- Switches the mirror lamps of a car sun visor: on when the mirror's lid opens, off when it shuts.
- 12 V, 0.2 A
- Datum: seat z = 0 on the frame; y runs toward the lid's hinge, x = 0 is the centreline.
- Two 2 mm studs at y = −17.5 and −5.5, with clamping posts 4.6 mm across.
- The supply wire ends in a push-on receptacle for a 2.8 × 0.4 mm tab. It is pushed on along +y, just outside a cover whose edge is at y = −28.
- The lamp circuit's metal strip lies overhead, its underside at z = 4.5, from y = 14 to 21.
- A cam on the lid, with a 1 mm nose radius, is centred at y = 33.3, z = 6.6 when the lid is shut. It swings away as the lid opens.
- Above y = 24 the frame has a slot 7.9 mm wide, ending at y = 37.
- At least 0.5 mm of contact gap with the lid shut; −30 to +80 °C; 100,000 a year.

At 0.2 A one springy strip can be terminal, spring and contact at once. It is stamped from 0.4 mm phosphor bronze, the thickness that the receptacle asks for, and tinned.

The blade is 6.5 mm wide, which passes the frame's slot. It lies flat over the two studs, whose 2.2 mm holes also keep it from turning. At one end it narrows to the 2.8 mm tab, 7.5 mm long, with a lead-in. From y = 3 the other end rises, when free, by 18.5° to a tip at y = 34.8.

With the lid shut, the cam holds it down at about 10.5°. That brings the tip out to y = 36, 1 mm short of the slot's end; a free tip at y = 36 would come out to 37.2 and hit it. Were it straight, its face at y = 21 would be 18 × tan 10.5° = 3.3 mm high, 1.2 mm below the strip. But it bends along its length and bows up there by about 0.4 mm, which leaves 0.8 mm.

It is bent further than it sits, so that it springs against the strip with about 1.2 N once the cam leaves. Bent to only 10.5°, it would stay 1.2 mm short of the strip, and the lamps would stay dark. So the program draws it free, at 18.5°: 1.2 N moves it by 1.2 × 24.2³ / (3 × 110,000 × 0.0347) = 1.5 mm at y = 21, so when free it must stand 4.5 + 1.5 = 6 mm high there, which is 18 × tan 18.5°. Holding it down takes the cam about the same force, but further out: 1.2 × 37 / 0.173 = 257 MPa at the clamp, which spring bronze bears.

CAD program (CadQuery, mm):

```python
"""Switch blade, drawn free; the shut lid holds it down at about 10.5 degrees.
Springs against the upper lamp strip when the lid lets it go"""

from math import cos, radians, sin, tan
import cadquery as cq

STUD_HOLE = 2.2
TAB_W, TAB_L = 2.8, 7.5  # flat tabs 2.8 x 0.4, for push-on receptacles
BACK_Y = (-28, 22)
BLADE_W, BLADE_Y, BLADE_STUDS, BLADE_ANGLE = 6.5, (BACK_Y[0], 3, 34.8), (-17.5, -5.5), 18.5  # free; held down, the tip comes out to y = 36
BRONZE_T = 0.4


def bent(end, bend, tip, angle, radius, thickness, width):
    """A strip along x, whose face runs flat from end to bend, then rises to tip; the metal lies below it."""
    a = radians(angle)
    rise = (tip - bend) * tan(a)
    under_bend = bend + thickness * tan(a / 2)
    return (
        cq.Workplane("YZ")
        .polyline([
            (end, 0),
            (bend, 0),
            (tip, rise),
            (tip + thickness * sin(a), rise - thickness * cos(a)),
            (under_bend, -thickness),
            (end, -thickness),
        ])
        .close()
        .extrude(width / 2, both=True)
        .edges(cq.selectors.NearestToPointSelector((0, bend, 0)))
        .fillet(radius)
        .edges(cq.selectors.NearestToPointSelector((0, under_bend, -thickness)))
        .fillet(radius + thickness)
    )


def cut_corners(part, thickness):
    return part.edges("%LINE").filter(lambda edge: abs(edge.Length() - thickness) < 1e-4)


def tab(y):
    """Points toward -y, with a lead-in at its tip."""
    half = [(TAB_W / 2 - 0.5, -TAB_L), (TAB_W / 2, 1 - TAB_L), (TAB_W / 2, 0)]
    return (
        cq.Workplane("XY", origin=(0, y, 0))
        .polyline(half + [(-px, py) for px, py in reversed(half)])
        .close()
        .extrude(-BRONZE_T)
    )


end, bend, tip = BLADE_Y
blade = bent(end, bend, tip, BLADE_ANGLE, 2 * BRONZE_T, BRONZE_T, BLADE_W)
blade = cut_corners(blade, BRONZE_T).fillet(1)
blade = blade.union(tab(end))
studs = (
    cq.Workplane("XY")
    .pushPoints([(0, y) for y in BLADE_STUDS])
    .circle(STUD_HOLE / 2)
    .extrude(-BRONZE_T)
)
blade = blade.cut(studs)

result = blade
```
